- Holds the glass dome on an underwater camera and guards it from knocks.
- Datum: the ledge on which the glass stands. The dome's rim is 74 mm across and 5 mm thick; the dome is 66 mm across, its tip 33 mm above the ledge.
- An O-ring under the rim seals it. The sea presses the glass home, so the ring must never squeeze it.
- The housing is 90 mm across. Its outer land lies 0.2 mm below the ledge, with four M4 threads 10 mm deep on an 81 mm circle.
- The lens looks out from the dome's centre and needs 35° clear all round.
- The camera tilts about an axis 76 mm behind the ledge; nothing may reach beyond 120 mm from it.
- Seawater to 1,500 m. One a year.

Glass breaks when it is pinched, so the recess is 5.3 mm deep from the housing's land. That covers the 0.2 mm step and the 5 mm rim, and leaves 0.1 mm free. A lip with a 68 mm bore overlaps the rim by 3 mm and clears the dome by 1 mm.

As a guard the ring is 34 mm long, and its top stands 0.8 mm above the dome's tip. From the lens, the inner edge lies about 46° off the axis, outside the 35° view. The outside is 94 mm with a 2 mm chamfer. The farthest corner is 119 mm from the tilt axis.

It is turned from 6061 tube, and black anodising keeps stray light down. Four M4 x 20 screws seat 12 mm up in 8 mm counterbores, so their heads lie inside the ring and 8 mm of thread holds each one.

CAD program (CadQuery, mm):

```python
"""Port ring. It holds the dome by its rim, and stands round it as a guard. z = 0 is the housing's outer land, 0.2 below the ledge; z rises toward the dome's tip."""

import cadquery as cq

CAMERA_D = 90
CAMERA_PCD = 81
PORT_D = 66
PORT_RIM_D = 74
PORT_RIM_T = 5
PORT_RING_L = 34
PORT_RELIEF = 0.2
CLEAR = {3: 3.4, 4: 4.5, 5: 5.5, 6: 6.6, 8: 9, 10: 11}
HEAD = {3: 5.5, 4: 7, 5: 8.5, 6: 10, 8: 13, 10: 16}  # across a cap screw's head
END_PLAY = 0.1  # left where a cover shuts in a bearing or a glass

recess = PORT_RELIEF + PORT_RIM_T + END_PLAY
rim_r = (PORT_RIM_D + 1) / 2
outer_r = (CAMERA_D + 4) / 2
bore_r = (PORT_D + 2) / 2

ring = (
    cq.Workplane("XZ")
    .polyline(
        [
            (rim_r, 0),
            (outer_r - 0.5, 0),
            (outer_r, 0.5),
            (outer_r, PORT_RING_L - 2),
            (outer_r - 2, PORT_RING_L),
            (bore_r + 1, PORT_RING_L),
            (bore_r, PORT_RING_L - 1),
            (bore_r, recess),
            (rim_r, recess),
        ]
    )
    .close()
    .revolve(360, (0, 0, 0), (0, 1, 0))
)

ring = (
    ring.faces(">Z")
    .workplane(origin=(0, 0, 0))
    .polarArray(CAMERA_PCD / 2, 45, 360, 4)
    .cboreHole(CLEAR[4], HEAD[4] + 1, PORT_RING_L - 12)
)

result = ring
```
